Inside a slide 23 mm thick, a small cross shaft carries a worm wheel and a rope drum. It needs a housing that drops into the slide's base.

Datum: x from the worm's axis, y from its centreline, plus on the left as you face the worm, z from the pocket's floor. The pocket's end wall is at x = 7.5. It is 2.5 mm high, and a 22.06 mm hole round the worm's axis leaves it standing only beyond y = ±8.1. The pocket is 41 mm wide up to x = 24, then 19.06 mm wide up to x = 33.5. M3 threads wait in its floor at x = 27, y = ±5.5. Under the wheel the floor has a well 5 mm wide and 3 mm deep, which runs to x = 22.

The shaft's axis lies at x = 12.56, z = 5.5, and this distance decides the mesh. The wheel is 4 mm wide, 16.4 mm across and centred on y = 0; its hub reaches y = −6 and the drum y = 9.2. The bearings are 3 × 7 × 3 mm with 8.1 mm flanges. The shaft sees up to 50 N.

A carriage passes over at z = 9.5; between x = 7.5 and 18 a tunnel from y = −14 to 14 lets you go up to 14, but not at y 5.7 to 9.1. Beyond y = ±14 stay below 3.5 there, because the carriage's end cap hangs that low. Make 900 a year.

Mesh quality hangs on where the shaft sits, so one milled aluminium block carries both bearings. Their 7.02 mm bores are reamed through both cheeks in one pass, which keeps them in line. The 0.02 mm play is for retaining compound.

The block is a fork. Its tail is 19 mm wide and fits the pocket with 0.03 mm a side, which centres the wheel. The tips of its two arms butt against the end wall, one over its full 3 mm and the other over the 1.4 mm that the worm's hole leaves, and that sets the centre distance. Two 3.4 mm holes leave room to push it home before the screws are tightened.

The arms stand 16 mm apart inside, from y = −6.5 to 9.5, so hub and drum clear them by 0.5 and 0.3 mm. A 5 mm slot lets the wheel dip through.

The tail is 6 mm high and stays under the carriage. Only the 3 mm cheeks rise to 11 mm, which leaves 2 mm of metal over the bearings. On one bearing, 50 N is 50 / (7 × 2.2) = 3 MPa.

The model, in CadQuery:

```python
"""Gear housing. Here x runs toward the worm, whose axis is at x = 87, and the pocket's floor is at z = 4.5."""

import cadquery as cq

LEAD_IN = 0.3  # chamfer at bores, spigots and shaft ends
CLEAR = {2: 2.2, 2.5: 2.9, 3: 3.4}
BOND = 0.02  # play for retaining compound
CORNER_R = 2.2  # inside corners of pockets
RAIL_H = 6
GUIDE_Z = 10.5
RAIL_LOW = GUIDE_Z - RAIL_H / 2
MOTOR_X = 87
MODULE = 0.3
TEETH = 50
WORM_PITCH_D = 10
MESH_PLAY = 0.06  # on the centre distance, so that the teeth never wedge
CAPSTAN_X, CAPSTAN_Z = MOTOR_X - (WORM_PITCH_D + MODULE * TEETH) / 2 - MESH_PLAY, 10
BEARING_D = 7
CHEEK_X, CHEEK_Y, CHEEK_T, CHEEK_TOP = (69, 79.5), (-9.5, 12.5), 3, 15.5
HOUSING_X, HOUSING_STEP, HOUSING_HALF, HOUSING_Z = 55, 66.5, 9.5, (4.5, 10.5)
WHEEL_SLOT_X = 65
WHEEL_SLOT_HALF = 2.5
HOUSING_SCREWS = [(60, -5.5), (60, 5.5)]


def pad(x, y, z):
    """A rectangle between two x and two y, extruded between two z."""
    return cq.Workplane("XY", origin=(min(x), min(y), min(z))).box(
        abs(x[1] - x[0]), abs(y[1] - y[0]), abs(z[1] - z[0]), centered=False
    )


def both(half):
    return (-half, half)


inside = (CHEEK_Y[0] + CHEEK_T, CHEEK_Y[1] - CHEEK_T)

part = (
    pad((HOUSING_X, CHEEK_X[1]), both(HOUSING_HALF), HOUSING_Z)
    .edges("|Z")
    .fillet(CORNER_R)
    .union(pad((HOUSING_STEP, CHEEK_X[1]), CHEEK_Y, HOUSING_Z))
    .edges(cq.selectors.NearestToPointSelector((HOUSING_STEP, HOUSING_HALF, RAIL_LOW)))
    .fillet(CORNER_R)
    .cut(pad((CHEEK_X[0], MOTOR_X), inside, HOUSING_Z).edges("|Z").fillet(CORNER_R))
    .cut(pad((WHEEL_SLOT_X, MOTOR_X), both(WHEEL_SLOT_HALF), HOUSING_Z).edges("|Z").fillet(CORNER_R))
)
for cheek in zip(CHEEK_Y, inside):
    part = part.union(pad(CHEEK_X, cheek, (HOUSING_Z[1], CHEEK_TOP)))

bore_d = BEARING_D + BOND
result = (
    part.copyWorkplane(cq.Workplane("ZX", origin=(0, CHEEK_Y[1], 0)))
    .pushPoints([(CAPSTAN_Z, CAPSTAN_X)])
    .cskHole(bore_d, bore_d + 2 * LEAD_IN, 90)
    .copyWorkplane(cq.Workplane("XY", origin=(0, 0, HOUSING_Z[1])))
    .pushPoints(HOUSING_SCREWS)
    .hole(CLEAR[3])
)
```
